A pin is wanted to join a lifting cylinder's eye to the two plates that hold it. The eye is 20 mm wide with a bore for 16 mm; the plates are 10 mm thick, stand 21 mm apart and have 16.25 mm holes. The load reaches 6.4 kN, and the cylinder swings only by a hair. Fitters can reach the joint from both sides but must be able to take it apart with hand tools. Each carrier has eight such joints, so 640 pins a year.

The eye sets the diameter at 16 mm. Shear is slight: 6.4 kN over two sections of 201 mm² is 16 MPa. Bending counts for more. Each plate's 3.2 kN acts 10.5 mm from the middle of its half of the eye, so the moment is 34 N m and the stress 84 MPa. 42CrMo4 takes this easily and resists wear in the eye.

The pin is turned from bar with a head 24 mm across and 5 mm thick on one end and a circlip groove on the other, so it goes in from one side and comes out with circlip pliers. Plates and gap add up to 41 mm, but rolled 10 mm plate may be 0.3 mm over size, so they can reach 41.6 mm. A groove that started at 41.2 would then be covered by 0.4 mm, and the ring wouldn't snap in. So the groove starts at 42 mm, which leaves 1 mm between plate and ring as a rule and 0.4 mm with the thickest plates, and the pin is 46 mm long under the head. Beyond the groove 2.9 mm of full diameter back up the ring, with a small chamfer to find the holes. Blackening, kept oiled, holds rust off without changing the fit.

The model, in CadQuery:

```python
"""Ram pin."""

import cadquery as cq

RAM_PIN = 16
LUG_T = 10
LUG_GAP = 21

RAM_GRIP = LUG_GAP + 2 * LUG_T + 1  # each rolled plate may be 0.3 over size
RAM_CLIP = (15.2, 1.1, 1, 2.2, 3.7)
RAM_PIN_STEPS = (-5, (24, 0), (RAM_PIN, RAM_GRIP + 4))
RAM_GROOVES = [RAM_GRIP + RAM_CLIP[1] / 2]
start, (head_d, head_end), (pin_d, pin_end) = RAM_PIN_STEPS
clip = RAM_CLIP
lead = 0.5

head = (
    cq.Workplane("XY", origin=(0, 0, start))
    .circle(head_d / 2)
    .extrude(head_end - start)
    .edges("%CIRCLE")
    .chamfer(lead)
)
shank = (
    cq.Workplane("XY", origin=(0, 0, head_end))
    .circle(pin_d / 2)
    .extrude(pin_end - head_end)
    .faces(">Z")
    .edges()
    .chamfer(lead)
)
pin = head.union(shank)

for z in RAM_GROOVES:
    groove = (
        cq.Workplane("XY", origin=(0, 0, z - clip[1] / 2))
        .circle(clip[0])
        .circle(clip[0] / 2)
        .extrude(clip[1])
    )
    pin = pin.cut(groove)

result = pin
```
